This lid closes a robot vacuum's dust bin, holds the filter and leads the cleaned air forward to the fan, with up to 2,000 Pa of suction inside. Heights are from the floor, y rearward from the robot's middle: the bin's rim lies at 42 with a 3 mm foam seal on it, the hinge pins of 2 mm lie at y = 44.2, height 42, x = ±62, and lugs on the bin at y = 80 to 88 stand out to x = ±98.1 with undersides at 39.8. The filter, 120 × 44 × 8 mm, has its top at 50.1, its frame hangs from rubber rings of 4.6 mm bore at x = ±72, y = 96, the fan's inlet of 70 × 6 mm faces the lid's front wall from y = 45 at height 49.3, with a 3 mm foam seal round it to be squeezed to 2 mm, and the robot's housing begins at 55.8; users open it after each clean, and 100,000 are needed a year. The bin's sides run from x = ±94 at its front, y = 47, to ±96.4 at y = 93 and ±119 at y = 102.5, and its rear follows the robot's round of 160 mm radius. A catch 34 mm wide rises beside the lid at the bin's rear, from y = 146.6 rearward.

Suction presses on about 0.02 m² of roof with up to 40 N. A shallow ABS box with 1.8 mm walls takes this through its rim, and four ribs under the roof hold the filter down.

The rim stops at height 44, which squeezes the 3 mm seal to 2 mm. The top lies at 55.6, 0.2 mm under the housing. An opening of 70 × 6 mm in the front wall meets the fan's inlet.

Two knuckles 8 mm wide turn on the hinge pins. At the sides, straps shaped like an upturned U snap over the lugs through windows. Their outer legs are 1.5 mm thick at the root and bend 0.7 mm at 13.8 mm from it, a strain of 1.5 × 1.5 × 0.7 / 13.8² = 0.8%, low enough for daily opening.

Two hollow posts, 5 mm thick where the rubber rings sit, grip them by 0.4 mm, so the filter frame pulls off by hand. Slides in the mould form the outlet, hinge bores and strap windows.

The model, in FreeCAD:

```python
"""Bin lid."""

import math
import FreeCAD as App
import Part
from FreeCAD import Vector

BODY_R = 160
DRAFT = 0.7
SHUT_OFF = 3.5
SMALL_COVE = 0.4
RIM_Z = 56
GEAR_PIN = 2
OUTLET_X, OUTLET_Z = 36, (46.3, 52.3)
BIN_X = 94
BIN_WING = (119, 102.5)
BIN_FRONT = 47
BIN_SPLIT = 42
BIN_TOP = RIM_Z - 0.4
BIN_WALL = 1.8
BAY_X, BIN_ROUND = BIN_WING[0] + 0.6, 7  # the opening for the bin, and its upper corners
SEAL_GAP = 2
LID_Z = BIN_SPLIT + SEAL_GAP
STRAP_X, STRAP_Y, STRAP_WIDTH, STRAP_END, LUG_Z = 97.4, 84, 14, 36.5, 39.8  # snap straps of the lid
HINGE_Y = 44.2
HINGE_X = 62
KNUCKLE = 8
FILTER, FILTER_Y, FILTER_Z, FILTER_POST = (120, 44, 8), 96, 38.8, (72, 96)
CATCH_WIDTH = 34
CATCH_Y = 152.5
SIDES = (1, -1)  # left, right

XY = App.Placement()
XZ = App.Placement(Vector(0, 0, 0), App.Rotation(Vector(1, 0, 0), 90))  # normal -y
YZ = App.Placement(Vector(0, 0, 0), App.Rotation(Vector(1, 1, 1), 120))  # normal +x


def polar(r, angle, centre=(0, 0)):
    return centre[0] + r * math.cos(math.radians(angle)), centre[1] + r * math.sin(math.radians(angle))


def outline(points, z=0):
    """A wire at height z through corners (x, y) or (x, y, radius)."""
    corners, ends = [Vector(p[0], p[1], z) for p in points], []
    for k, (corner, point) in enumerate(zip(corners, points)):
        if len(point) < 3 or not point[2]:
            ends.append((corner, None, corner))
            continue
        back = (corners[k - 1] - corner).normalize()
        on = (corners[(k + 1) % len(corners)] - corner).normalize()
        half = back.getAngle(on) / 2
        run, rise = point[2] / math.tan(half), point[2] / math.sin(half) - point[2]
        ends.append((corner + back * run, corner + (back + on).normalize() * rise, corner + on * run))
    edges = []
    for (start, middle, end), following in zip(ends, ends[1:] + ends[:1]):
        if middle is not None:
            edges.append(Part.Arc(start, middle, end).toShape())
        if (following[0] - end).Length > 1e-6:
            edges.append(Part.LineSegment(end, following[0]).toShape())
    return Part.Wire(edges)


def symmetric(points):
    return [*points, *((-p[0], *p[1:]) for p in reversed(points))]


def rect(x0, x1, y0, y1, r=0):
    return [(x0, y0, r), (x1, y0, r), (x1, y1, r), (x0, y1, r)]


def shrunk(points, by):
    """The corners, counter-clockwise, with every side moved in. Only convex corners may have a radius."""
    corners, moved = [Vector(p[0], p[1], 0) for p in points], []
    for k, (corner, point) in enumerate(zip(corners, points)):
        before = (corner - corners[k - 1]).normalize()
        after = (corners[(k + 1) % len(corners)] - corner).normalize()
        n1, n2 = Vector(-before.y, before.x, 0), Vector(-after.y, after.x, 0)
        corner = corner + (n1 + n2) * (by / (1 + n1.dot(n2)))
        r = point[2] - by if len(point) > 2 and point[2] else 0
        moved.append((corner.x, corner.y, r))
    return moved


def prism(points, z0, z1, on=XY):
    solid = Part.Face(outline(points, z0)).extrude(Vector(0, 0, z1 - z0))
    return solid.transformed(on.toMatrix())


def tapered(points, z0, z1, draft=DRAFT):
    """The outline at its size on z0, drawn in by the draft toward z1."""
    by = abs(z1 - z0) * math.tan(math.radians(draft))
    return Part.makeLoft([outline(points, z0), outline(shrunk(points, by), z1)], True, True)


def bin_outline():
    """The bin seen from above, before the round of the body trims it."""
    x, y = BIN_WING
    return symmetric([(BIN_X, BIN_FRONT, 3), (BIN_X + 2.4, y - 9.5), (x, y), (x + 2, 180)])


def bin_crown(inset=0):
    """The bin seen from behind, with its round upper corners."""
    x = BAY_X - 0.4 - inset
    return prism(symmetric([(x + 0.8, 0), (x, BIN_TOP - inset, BIN_ROUND - inset)]), 0, -BODY_R - 1, XZ)


def catch_channel(margin=0):
    half = CATCH_WIDTH / 2 + 0.3 + margin
    return rect(-half, half, CATCH_Y - 6.3 - margin, 170, 1 + margin)


def lid_block(top, inset=0):
    """The lid's plan, drawn in by the draft up to the top."""
    height, r = top - LID_Z, BODY_R - inset
    body = Part.makeCone(r, r - height * math.tan(math.radians(DRAFT)), height, Vector(0, 0, LID_Z))
    block = tapered(shrunk(bin_outline(), inset), LID_Z, top).common(body)
    return block.cut(tapered(catch_channel(inset), LID_Z, top, -DRAFT))


def strap_profile():
    """An upturned U, as x and z: its outer leg springs."""
    x, top = STRAP_X, BIN_TOP
    return [(x - 2.6, LID_Z), (x - 1.35, LID_Z), (x - 1.25, top - 1.8, 0.5), (x - 0.15, top - 1.8, 0.5), (x, STRAP_END + 0.6), (x + 0.3, STRAP_END), (x + 1.35, STRAP_END), (x + 1.45, LID_Z), (x + 1.3, top, 1.5), (x - 2.6, top)]


def strap_windows():
    window = rect(STRAP_Y - 4.4, STRAP_Y + 4.4, LUG_Z - 0.05, BIN_SPLIT + 0.6)
    return [prism(window, side * (STRAP_X - 0.5), side * (STRAP_X + 4), YZ) for side in SIDES]


def strap_room():
    """The straps' sides lean over the lid's rim, where the mould's parting climbs them."""
    face = rect(-BAY_X, BAY_X, STRAP_Y - STRAP_WIDTH / 2, STRAP_Y + STRAP_WIDTH / 2)
    return prism(face, LID_Z, STRAP_END).fuse(tapered(face, LID_Z, BIN_TOP, SHUT_OFF))


def filter_rib(x, z0, z1):
    """A rib with a fillet all round its foot, where it stands on the roof at z0."""
    length = FILTER[1] - 1
    rib = tapered(rect(x - 0.5, x + 0.5, FILTER_Y - length / 2, FILTER_Y + length / 2), z0, z1)
    floor = Part.makeBox(7, length + 6, 1, Vector(x - 3.5, FILTER_Y - length / 2 - 3, z0))
    whole = rib.fuse(floor)
    foot = []
    for edge in whole.Edges:
        centre = edge.CenterOfMass
        if abs(centre.z - z0) < 1e-3 and abs(centre.x - x) < 1 and abs(centre.y - FILTER_Y) < length / 2 + 0.5:
            foot.append(edge)
    return whole.makeFillet(SMALL_COVE, foot).cut(floor)


def filter_post(x, y, roof):
    profile = [(1.2, roof), (2.6, roof), (2.5, LID_Z + 0.8), (2.3, LID_Z), (1.3, LID_Z)]
    points = [Vector(x + r, y, z) for r, z in profile]
    face = Part.Face(Part.makePolygon(points + points[:1]))
    return face.revolve(Vector(x, y, 0), Vector(0, 0, 1), 360)


axis, roof = (HINGE_Y, BIN_SPLIT), BIN_TOP - BIN_WALL
link = [axis, (BIN_FRONT - 0.6, LID_Z), (BIN_FRONT + 1, LID_Z), (BIN_FRONT + 1, LID_Z + 3.4), polar(2.4, 120, axis)]

lid = lid_block(BIN_TOP).common(bin_crown())
strap = prism(strap_profile(), -STRAP_Y - STRAP_WIDTH, -STRAP_Y + STRAP_WIDTH, XZ).common(strap_room())
lid = lid.multiFuse([strap, strap.mirror(Vector(0, 0, 0), Vector(1, 0, 0))]).removeSplitter()
for window in strap_windows():
    lid = lid.cut(window)

hollow = lid_block(roof, BIN_WALL)
hollow = hollow.makeFillet(SMALL_COVE, [e for e in hollow.Edges if abs(e.CenterOfMass.z - roof) < 1e-3])
lid = lid.cut(hollow.common(bin_crown(BIN_WALL)))
lid = lid.cut(prism(rect(-OUTLET_X + 1, OUTLET_X - 1, *OUTLET_Z, 1.5), -40, -52, XZ))

knuckles = []
for side in SIDES:
    x = side * HINGE_X - KNUCKLE / 2
    knuckles.append(Part.makeCylinder(2.5, KNUCKLE, Vector(x, *axis), Vector(1, 0, 0)))
    knuckles.append(prism(link, x, x + KNUCKLE, YZ))
lid = lid.multiFuse(knuckles).removeSplitter()
lid = lid.cut(Part.makeCylinder((GEAR_PIN + 0.2) / 2, 2 * (HINGE_X + 11), Vector(-HINGE_X - 11, *axis), Vector(1, 0, 0)))

# Ribs that hold the filter down, and posts that the frame's grommets grip
ribs = [filter_rib(x, roof, FILTER_Z + 3.3 + FILTER[2]) for x in (-59, -19, 19, 59)]
posts = [filter_post(side * FILTER_POST[0], FILTER_POST[1], roof) for side in SIDES]
lid = lid.multiFuse(ribs + posts).removeSplitter()

result = lid
Part.show(result)
```
